Between the two load ports of a wafer sorter a gap stays open, 35 mm wide, through which clean air would escape. Close it with one strip.

The port plates are 15 thick and lie on the same frame face as the strip will. They run from 66 to 1,386 above the floor, and a fascia begins at 1,387. The frame offers metal only at the two ends of the gap: a sill up to 150 and a header from 1,330. M5 threads are there on the gap's centreline, at 127.5 and 1,352.5.

The strip should look continuous with the plates' outer faces at its edges, and must go in after the ports are bolted on. Inside, the pressure is 5 Pa higher. Allow 10 N at mid-length from someone wiping it with alcohol and water. One per machine, 40 machines a year.

With fixings 1,225 apart, stiffness decides the shape. A flat strip 34 wide and 2 thick would bend about 80 mm under 10 N at its middle. Folded to a channel 15 deep, it bends 10 x 1,225³/(48 x 210,000 x 2,400) = 0.8 mm.

The channel's back lies on the frame and takes the two M5 screws. Its flanges point outward and end level with the faces of the 15 mm port plates, so the edges line up.

At 34 wide it leaves 0.5 on either side, enough to slip it in between ports that are already fixed. Between sill and header the opening shrinks from 35 x 1,180 to two slits of 0.5 x 1,180, about 3% of the area.

It is 2 mm DC01, laser-cut to 1,320 long, folded and powder-coated for the wiping. The flanges' cut edges face the hand that wipes, and left sharp they could cut it. So all cut edges are broken 0.3 before the strip is coated; the program draws them square.

The part in CadQuery (millimetres):

```python
"""Port filler."""

import cadquery as cq

CLEARANCE_D = {2.5: 2.9, 3: 3.4, 4: 4.5, 5: 5.5, 6: 6.6, 8: 9}

DEPTH = 650
CELL = 45
SILL_Z = (60, 150)
HEADER_Z = (1330, 1420)

PANEL_T = 2  # all cut edges are broken 0.3 before coating, and drawn square
PANEL_GAP = 0.5
PORT_PITCH, PORT_W, PORT_PLATE_T, PORT_PLATE_Z = 505, 470, 15, (66, 1386)  # SEMI E15.1, E63
FILLER_SCREWS = [(0, SILL_Z[0] + 1.5 * CELL), (0, HEADER_Z[0] + CELL / 2)]


half = (PORT_PITCH - PORT_W) / 2 - PANEL_GAP
height = PORT_PLATE_Z[1] - PORT_PLATE_Z[0]

channel = (
    cq.Workplane("XY", origin=(0, DEPTH, PORT_PLATE_Z[0]))
    .box(2 * half, PORT_PLATE_T, height, centered=(True, False, False))
    .faces("<Y")
    .edges("|Z")
    .fillet(2 * PANEL_T)
)
inside = (
    cq.Workplane("XY", origin=(0, DEPTH + PANEL_T, PORT_PLATE_Z[0]))
    .box(2 * (half - PANEL_T), PORT_PLATE_T - PANEL_T, height, centered=(True, False, False))
    .faces("<Y")
    .edges("|Z")
    .fillet(PANEL_T)
)
holes = (
    cq.Workplane("XZ", origin=(0, DEPTH + PANEL_T, 0))
    .pushPoints(FILLER_SCREWS)
    .circle(CLEARANCE_D[5] / 2)
    .extrude(PANEL_T)
)

result = channel.cut(inside).cut(holes)
```
